A rover's battery sits in a folded sheet box that is open at the top and the back. Please design the one cover that closes both. We make five rovers a year.

The box is 353 mm wide, 172 mm deep and 205 mm high, measured from the cabinet floor. At the back a 23 mm flange stands out on each side, level with the rear edge. It has M5 threads 191.5 mm either side of the middle, at 40 and 165 mm above the floor.

Deck bearers cross 237 mm above the floor, so the cover can rise only a little before it moves back and leaves sideways. A foam pad, 280 x 130 x 10 mm, is glued inside the back to steady the battery, which is bolted down separately, its back face 11.5 mm inside the box's rear edge. The cabinet is sheltered but damp.

The cover carries nothing but the foam's light pressure, so 1.5 mm 5052 sheet will do, laser-cut and folded. Left bare, the alloy stands up to damp. The back's inner face lies level with the box's rear edge, so a 10 mm foam stops 1.5 mm short of the battery and can't steady it. The foam's designer is therefore asked for a pad of 280 x 130 x 13 mm, which the battery squeezes by 1.5 mm. The model has only the sheet, which takes the thicker pad unchanged; the cover must just move back more than 13 mm before it leaves sideways.

One strip, 399 mm wide, makes the whole part. It runs up the back, forward over the top and down the front in a short lip. The width matches the box with its flanges, so the back lies flat on them and four 5.5 mm holes meet the threads. The back starts 2 mm above the floor, so the cover seats on the flanges and not on the floor.

The lip hooks over the front edge and holds it without screws, where no tool reaches. It overlaps the box by 15 mm. The top is 208 mm high, which leaves 29 mm under the bearers, so the cover can lift clear of the lip's overlap and slide out. The top and the lip each stand 1.5 mm off the box, to allow for folding errors.

The model, in OpenSCAD:

```openscad
// Battery cover.

$fn = 96;

SIDES = [-1, 1];  // left, right
SKIN = 1.5;  // sheet
CLEAR_5 = 5.5;  // M5, ISO 273, medium
BATTERY_BOX = [353, 172, 205];  // width, depth, height
BATTERY_LIP = 23;
BATTERY_SCREW_Z = [40, 165];

BATTERY_LIP_X = BATTERY_BOX[0] / 2 + BATTERY_LIP - 8;

w = BATTERY_BOX[0];
d = BATTERY_BOX[1];
h = BATTERY_BOX[2];

radius = SKIN;  // inside of the bends
bend = radius + SKIN;  // outside of the bends
back = d / 2 + SKIN;
front = -d / 2 - 2 * SKIN;
top = h + 2 * SKIN;
bottom = 2;
eps = 0.01;


// A side view with round top corners of radius r, about the centres of the bends.
module outline(r, z) {
    hull() {
        for (y = [front + bend, back - bend])
            translate([y, top - bend]) circle(r);
        translate([front + bend - r, z])
            square([back - front - 2 * (bend - r), 1]);
    }
}


// Folded sheet: the back, the top and a short lip down the front.
module folded() {
    rotate([90, 0, 90])
        linear_extrude(w + 2 * BATTERY_LIP, center = true)
            difference() {
                outline(bend, bottom);
                outline(radius, bottom - eps);
                translate([front - eps, bottom - eps])
                    square([SKIN + 2 * eps, h - 15 - bottom + eps]);
            }
}


// Holes through the back at each screw.
module holes(d, under = 7, over = 9) {
    for (s = SIDES, z = BATTERY_SCREW_Z)
        translate([s * BATTERY_LIP_X, BATTERY_BOX[1] / 2 - under, z])
            rotate([-90, 0, 0])
                cylinder(d = d, h = under + over);
}


difference() {
    folded();
    holes(CLEAR_5);
}
```
